Fixed core of a zoom lens, 60,000 a year. Sizes in mm from the optical axis, seen from the front; z forward.

- Housing: seats at z -13.6; 2.2 screws at (-41, 15), (41.8, 6), (-26, -35), (26, -35). A 4.1 hole surrounds the first, a 4.1 slot the last.
- Outside turns a cam tube: gear bore 52.8, chamfered to 53.8 at its rear face, z -17.9; cam tips at radius 25.83 (z 33) to 25.56 (z 60).
- Inside slide frames 46.6 across. One has three arms, 13.3 wide, from 90°, sweeping z 32.5 to 60.5. Another, the relay frame, stops at z 12.4; its sensor needs a flag at radius 21.6, 100°, up to z 10.8. A third comes back to z -13 along the rods.
- Rods 2 x 80 at (±20.3, 0), front ends z 61.6, held by a baffle that is glued over this piece's front end, z 61.
- Motor, 6 across: radius 19.8, 150°, rear z -18.
- Sensor plate: face z -23.4, three 1.7 screws at radius 30 from 90°, each in a spring 4 inside and 3.8 long that bears on this piece at z -19.6; an image sensor 24 x 20 stands on the plate, up to z -17.4; foam ring 48.8 to 54.8, 3 thick, squeezed 30 %.
- Axial load 20 N.

Most of the lens takes its place from this piece, so I make it one moulding in PBT with 30 % glass, which is stiff and takes up little water. A tube stands on a 1.6 mm back plate. Its outside narrows and its bore widens toward the front, so one mould half forms both. The wall goes from 2.7 mm at the root to 1.2 mm at the end.

Three slots, 13.6 mm wide and open to the front, let the arms through and release from the same half. Four posts lift the plate to the housing's seats. Two end in 4 mm pilots: the one in the round hole sets the place, and the one in the slot sets the turn.

The rods stand in pockets 5.3 mm deep. One fin stops the relay frame, and a second is its flag. Behind the plate, a ridge to z -21.3 squeezes the foam from 3 to 2.1 mm, and three bosses take the sensor plate's screws.

CAD program (CadQuery, mm):

```python
"""Guide barrel."""

from math import atan2, cos, degrees, hypot, radians, sin
import cadquery as cq

DRAFT = 0.01
WALL = 1.6
PILOT = 1.4
COVE = WALL / 2
THIRDS = (0, 120, 240)
VARIATOR_STROKE = 24
FOCUS_STROKE = 9
CAM_Z = (-16.2, 60)
VARIATOR_STUD_Z = 58.5
PLATE_Z, EAR_Z, WEB_Z = (-19.6, -18), (-13.6, -12), (12.4, 14)
LENS_SCREWS, PILOT_D = [(-41, 15), (41.8, 6), (-26, -35), (26, -35)], 4  # the first and the last stand in pilots
ROD_R = 20.3
FOCUS_PLATE = (-4, -2.4)
STEPPER_D = 6
SENSOR_Z, SENSOR_SCREW_R, GASKET_R, GASKET_T = (-24.4, -23.4), 30, (24.4, 27.4), 3


def around(r, angle):
    return r * cos(radians(angle)), r * sin(radians(angle))


RELAY_MOTOR = around(19.8, 150)


def rods(d, z0, z1, points, slope=0):
    """Round pins or holes at the points; they narrow from z0 to z1 by slope."""
    length, way = abs(z1 - z0), cq.Vector(0, 0, z1 - z0)
    if slope:
        rod = cq.Solid.makeCone(d / 2, d / 2 - slope * length, length, dir=way)
    else:
        rod = cq.Solid.makeCylinder(d / 2, length, dir=way)
    return cq.Workplane(origin=(0, 0, z0)).pushPoints(points).eachpoint(rod)


def pad(w, h, r, z0, z1, at):
    """A block with round corners that widens from z0 to z1."""
    grow = DRAFT * abs(z1 - z0)
    start = cq.Sketch().rect(w, h).vertices().fillet(r)
    end = cq.Sketch().rect(w + 2 * grow, h + 2 * grow).vertices().fillet(r + grow)
    return (
        cq.Workplane()
        .placeSketch(start.moved(cq.Location((*at, z0))), end.moved(cq.Location((*at, z1))))
        .loft(ruled=True)
    )


def turned(body, angle):
    return body.rotate((0, 0, 0), (0, 0, 1), angle)


PILOTS = LENS_SCREWS[::3]
PILOT_HIGH = 1.4


def guide_r(z):
    return 25.5 + DRAFT * (CAM_Z[1] - z)


RODS = [(ROD_R, 0), (-ROD_R, 0)]
SENSOR_SCREWS = [around(SENSOR_SCREW_R, 90 + a) for a in THIRDS]
GUIDE_END = 61
ROD_SEAT = FOCUS_PLATE[0] - FOCUS_STROKE - 0.1
HOME_AT = 100
SLOT_END = VARIATOR_STUD_Z - VARIATOR_STROKE - 2.1

z0, z1 = PLATE_Z
seat = SENSOR_Z[1] + 0.7 * GASKET_T

body = (
    cq.Workplane("XZ")
    .polyline([
        (17.4, z0), (24.5, z0), (24.55, seat), (GASKET_R[1] - 0.3, seat),
        (GASKET_R[1] - 0.25, z0), (37, z0), (37, z1), (guide_r(z1), z1),
        (guide_r(GUIDE_END), GUIDE_END), (24.3, GUIDE_END), (23.58, z1), (17.4, z1),
    ])
    .close()
    .revolve()
)
for z, r in ((z1, COVE), (z0, COVE / 2)):  # the roots of the tube and of the gasket's seat
    body = (
        body.edges("%CIRCLE")
        .filter(lambda e: abs(e.Center().z - z) < 0.1 and 20 < e.radius() < 30)
        .fillet(r)
    )

for x, y in LENS_SCREWS:
    ear = (
        cq.Workplane(origin=(0, 0, z0))
        .center(0.9 * x, 0.9 * y)
        .slot2D(0.2 * hypot(x, y) + 5.6, 5.6, degrees(atan2(y, x)))
        .extrude(z1 - z0)
    )
    body = body.union(ear)
body = (
    body.union(rods(5.2, z1, EAR_Z[0], LENS_SCREWS, 0.02))
    .union(rods(PILOT_D, EAR_Z[0], EAR_Z[0] + PILOT_HIGH, PILOTS))
    .cut(rods(2.6, z0, EAR_Z[1], LENS_SCREWS, DRAFT))
)

slot = pad(13.6, 12, 1, SLOT_END, GUIDE_END, (0, 25))
for a in THIRDS:
    body = body.cut(turned(slot, a))

# the relay frame's stop, and the flag for its home sensor
for angle, top in ((300, WEB_Z[0] - 0.1), (HOME_AT, WEB_Z[0] - 1.6)):
    body = body.union(turned(pad(3.4, 1, 0.2, top, z1, (22.5, 0)), angle))

result = (
    body.union(rods(4.4, z0, ROD_SEAT, RODS, 0.02))
    .union(rods(3.8, z0, z0 - 2.4, SENSOR_SCREWS, 0.02))
    .union(rods(STEPPER_D + 2, z0, z1 + 2.5, [RELAY_MOTOR]))
    .cut(rods(2.04, ROD_SEAT, z1 - 0.4, RODS))
    .cut(rods(PILOT, z0 - 2.4, z1, SENSOR_SCREWS))
    .cut(rods(STEPPER_D + 0.04, z1, z1 + 3, [RELAY_MOTOR]))
)
```
